The deck closes the top of a quadcopter's body, and the battery pack is strapped onto it. 3,000 a year. Datum: centre of the board stack, x sideways, y aft, z = 0 at the deck's underside.

- It rests on six supports with M3 threads at (±12.8, -30.4), (±14.6, 31.2) and (±12.5, 95). The front two are 5 mm wide edges, the others 5 mm posts. The tail two stand on a 2.5 mm plate that overhangs behind the middle two, so they give under load.
- The pack must lie flat on it, with nothing standing proud.
- Load: 0.8 kg in a 7 g pull-up, 55 N down, possibly all between two pairs of supports.
- A camera plate ends at y = -34.3 and a soft tail part begins at y = 99.4.
- An antenna nut needs a 9.6 mm circle free at (0, 98.3).
- A plug at y = 37 to 41 ends 0.1 mm below the underside, so nothing may hang down.
- Keep it light. It flies outdoors.

The pack needs a flat, light plate that can bridge 63.8 mm between supports. Phenolic laminate is half as dense as aluminium, and a router cuts the outline, windows and holes from sheet.

With firm supports, the worst case is all 55 N in mid-bay: 55 × 63.8 / 4 = 877 N·mm. The plate is 2.5 mm thick and about 20 mm of its width is solid at the widest windows, so the stress is 877 / (20 × 2.5² / 6), near 42 MPa. Such laminate breaks at around 100 MPa.

The tail posts give, though, and leave more of the load to the middle ones. If they carried nothing, the plate would bend over the middle posts with 55 × 31.9 = 1,755 N·mm. Holes and windows leave about 19 mm solid there, so the stress would be 1,755 / (19 × 2.5² / 6), near 89 MPa. The plate holds even then, but with little to spare.

Five pairs of mostly triangular windows take out weight. They leave a rail along each side and a rib down the middle, joined by slanting webs. Their corners have a 0.8 mm radius, which a small cutter can follow.

The six holes are countersunk to 6 mm for M3 heads, which end flush under the pack. The tail edge is notched forward to y = 93.5 to free the antenna nut's circle. The underside is plain, but on supports of the present height it would press on the plug under load. With 55 N in mid-bay and a stiffness of about 7,000 MPa, the plate sags 55 × 10 × (3 × 63.8² - 4 × 10²) / (48 × 7,000 × 26), about 0.7 mm, at 10 mm behind the middle posts, and the gap there would be only 0.1 mm. That is with firm supports. If the tail posts carried nothing, the plate would slope at the middle ones by 1,755 × 61.6 / (3 × 7,000 × 26), about 0.2, as the front bay is 61.6 mm long. It would then sag 10 × 0.2 + 55 × 10² × (3 × 31.9 - 10) / (6 × 7,000 × 26), about 2.4 mm, at the plug. The designers of the posts and of the front edges are therefore asked to make all six supports 3 mm taller. That opens the gap to 3.1 mm, and 0.7 mm of it is left at the deepest sag. The deck itself stays the same.

The part in build123d (millimetres):

```python
"""Deck."""

import math
from build123d import *

PLATE_T = 2.5
M3_CLEAR = 3.2
SUNK_HEAD_D = 6  # DIN 7991 M3
CAGE_X = 12.8
DECK_BOLT = (CAGE_X, -30.4)
MID_POST, TAIL_POST = (14.6, 31.2), (12.5, 95)
DECK_EDGE = [(7, -32.8, 2), (9.7, -34.1, 1), (15, -34.1, 2), (16.8, -30.5, 3), (16.8, -21, 8), (16, -16, 8), (16, 24.5, 4), (18.5, 28, 3), (18.5, 33.8, 3),
             (14.7, 37.5, 4), (14.7, 84, 4), (16.4, 87, 3), (16.4, 97, 3), (13.8, 99, 2), (9.5, 99, 2), (5, 93.5, 3)]
WINDOW_R = 0.8  # window corners are rounder than the cutter
DECK_WINDOWS = [[(2.8, -21), (9, -15.7), (2.8, -4)], [(8.4, -6), (2.4, 1.5), (8.4, 11)], [(2.8, 7.5), (9, 18), (2.8, 24)],
                [(9.2, 26), (6, 28), (4.2, 53.5), (7, 58)], [(2.8, 58.5), (8.8, 69.8), (5.5, 75.3), (2.8, 65.5)]]


def outline(corners, radius=0):
    """A face in the XY plane from corners (x, y) or (x, y, radius), each rounded by a tangent arc."""
    spots = [Vector(*c[:2]) for c in corners]
    ways = [((spots[k - 1] - p).normalized(), (spots[(k + 1) % len(spots)] - p).normalized()) for k, p in enumerate(spots)]
    halves = [math.radians(a.get_angle(b)) / 2 for a, b in ways]
    legs = [(c[2] if len(c) > 2 else radius) / math.tan(h) for c, h in zip(corners, halves)]
    room = [min(1, ((p - spots[k - 1]).length - 0.05) / max(legs[k] + legs[k - 1], 1e-6)) for k, p in enumerate(spots)]
    legs = [leg * min(room[k], room[(k + 1) % len(spots)]) for k, leg in enumerate(legs)]
    edges = []
    for k, (p, (back, on), leg, half) in enumerate(zip(spots, ways, legs, halves)):
        edges.append(Edge.make_line(spots[k - 1] + ways[k - 1][1] * legs[k - 1], p + back * leg))
        if leg > 1e-6:
            crown = p + (back + on).normalized() * leg * (1 - math.sin(half)) / math.cos(half)
            edges.append(Edge.make_three_point_arc(p + back * leg, crown, p + on * leg))
    face = Face(Wire(edges))
    return face if face.normal_at().Z > 0 else -face


def right(corners):
    return [(-c[0], *c[1:]) for c in corners]


def both(spots):
    return [*spots, *right(spots)]


def whole(half):
    """The corners of an outline that is symmetric about x = 0."""
    return [*half, *right(half)[::-1]]


def pairs(windows):
    return [w for window in windows for w in (window, right(window))]


def laminate(edge, thickness, windows=(), holes=(), sunk=()):
    """A routed plate. holes: (diameter, places); sunk: places of countersunk M3 screws."""
    with BuildPart() as plate:
        extrude(outline(edge), thickness)
        for window in windows:
            extrude(outline(window, WINDOW_R), thickness, mode=Mode.SUBTRACT)
        for diameter, places in holes:
            with Locations(*places):
                Hole(diameter / 2)
        for x, y in sunk:
            with Locations((x, y, thickness)):
                CounterSinkHole(M3_CLEAR / 2, SUNK_HEAD_D / 2, counter_sink_angle=90)
    return plate.part


DECK = dict(edge=whole(DECK_EDGE), thickness=PLATE_T, windows=pairs(DECK_WINDOWS), sunk=both([DECK_BOLT, MID_POST, TAIL_POST]))

result = laminate(**DECK)
```
